- The user turns this handle a quarter turn to latch a laboratory oven's door, and pulls the door open by it.
- It sits on a steel spindle whose axis is square to the door. Measured from the door's face, the spindle has an 18 mm collar up to 2.5 mm, then a knurled end, 14 mm across, up to 26 mm.
- The latch pulls with 92 N, 25 mm from the axis. The hand should need 50 N at most.
- Strength: 50 N at the far end, sideways or pulling outward.
- With the latch open, the handle may point across a window that is too hot to touch and starts 89 mm from the axis. The grip must stay below 60 °C.
- Room: up to 110 mm in front of the door.
- Wiped with alcohol.
- 1,000 a year, with money for a simple mould.

A grip beside hot glass should neither soften nor carry heat to the hand. Phenolic stays hard and conducts little, though the grip's temperature is to be tested. It can be pressed round the knurled spindle in a simple mould, so no screw can work loose.

The shape is a bar on a neck. The bar is 128 mm long and reaches 116 mm from the axis, over four times as far out as the latch's pull. The neck holds it 50 mm off the door, because with the latch open, the bar's last 27 mm lie over the hot window. At 28 mm, a finger 20 to 25 mm thick behind them would have only 3 to 8 mm to spare, and could be burnt. At 50 mm, at least 25 mm is left behind the finger, and the bar's front, at 62 mm, stays well within the 110 mm allowed.

The bar is 23 x 12 mm. A 50 N pull at its end bends it most where it leaves the neck, 105 mm away: 50 × 105 / (23 × 12² / 6) = 9.5 MPa, modest for phenolic. Beyond the spindle's end the neck is solid phenolic, 21 mm square, and the same pull bends it there with only 50 × 116 / (21³ / 6) = 3.8 MPa. So thick a block cures slowly, which 1,000 a year allow.

The mould parts where bar and neck meet. From there the bar tapers forward by 1.5° and the neck backward by 1.2°, so both halves release.

The part in build123d (millimetres):

```python
"""Handle."""

from build123d import *

# The neck's height keeps fingers behind the bar clear of the hot window
HANDLE_W, HANDLE_L, HANDLE_T, NECK_W, NECK_H, NECK_GAP = 23, 128, 12, 22, 50, 2.5
SPINDLE_D, COLLAR_D, SHANK_D, SHANK_L, SQUARE, TAIL_L = 12, 18, 14, 25, 8, 11
CAM_T = 4
CAM_Z = -30.4
DOWN = (Align.CENTER, Align.CENTER, Align.MAX)


def turned(profile):
    """A round piece from its half section, as (radius, z)."""
    with BuildPart() as piece:
        with BuildSketch(Plane.XZ):
            Polygon(*profile, align=None)
        revolve(axis=Axis.Z)
    return piece.part


def solid_round(outline):
    return turned([(0, outline[0][1]), *outline, (0, outline[-1][1])])


DRIVE_Z = CAM_Z - CAM_T + 0.5
SPINDLE = [(2.3, DRIVE_Z - TAIL_L), (3, DRIVE_Z - TAIL_L + 0.7), (3, DRIVE_Z), (SPINDLE_D / 2 - 0.03, DRIVE_Z),
           (SPINDLE_D / 2 - 0.03, 1), (COLLAR_D / 2, 1), (COLLAR_D / 2, NECK_GAP),
           (SHANK_D / 2, NECK_GAP), (SHANK_D / 2, SHANK_L), (SHANK_D / 2 - 1, SHANK_L + 1)]


def make_spindle():
    """The thick end is knurled, and the handle is moulded over it."""
    with BuildPart() as spindle:
        add(solid_round(SPINDLE))
        with Locations((0, 0, CAM_Z)), PolarLocations(SQUARE / 2 + 2, 4):
            Box(4, SPINDLE_D, CAM_T, align=DOWN, mode=Mode.SUBTRACT)  # square that drives the cam
    return spindle.part


with BuildPart() as handle:
    with BuildSketch(Plane.XY.offset(NECK_H)), Locations((0, (HANDLE_W - HANDLE_L) / 2)):
        RectangleRounded(HANDLE_W, HANDLE_L, 2)
    extrude(amount=HANDLE_T, taper=1.5)
    fillet(handle.edges().group_by(Axis.Z)[-1], 1.2)
    with BuildSketch(Plane.XY.offset(NECK_H)):
        RectangleRounded(NECK_W, NECK_W, 2)
    extrude(amount=NECK_GAP - NECK_H, taper=1.2)
    add(make_spindle(), mode=Mode.SUBTRACT)

result = handle.part
```
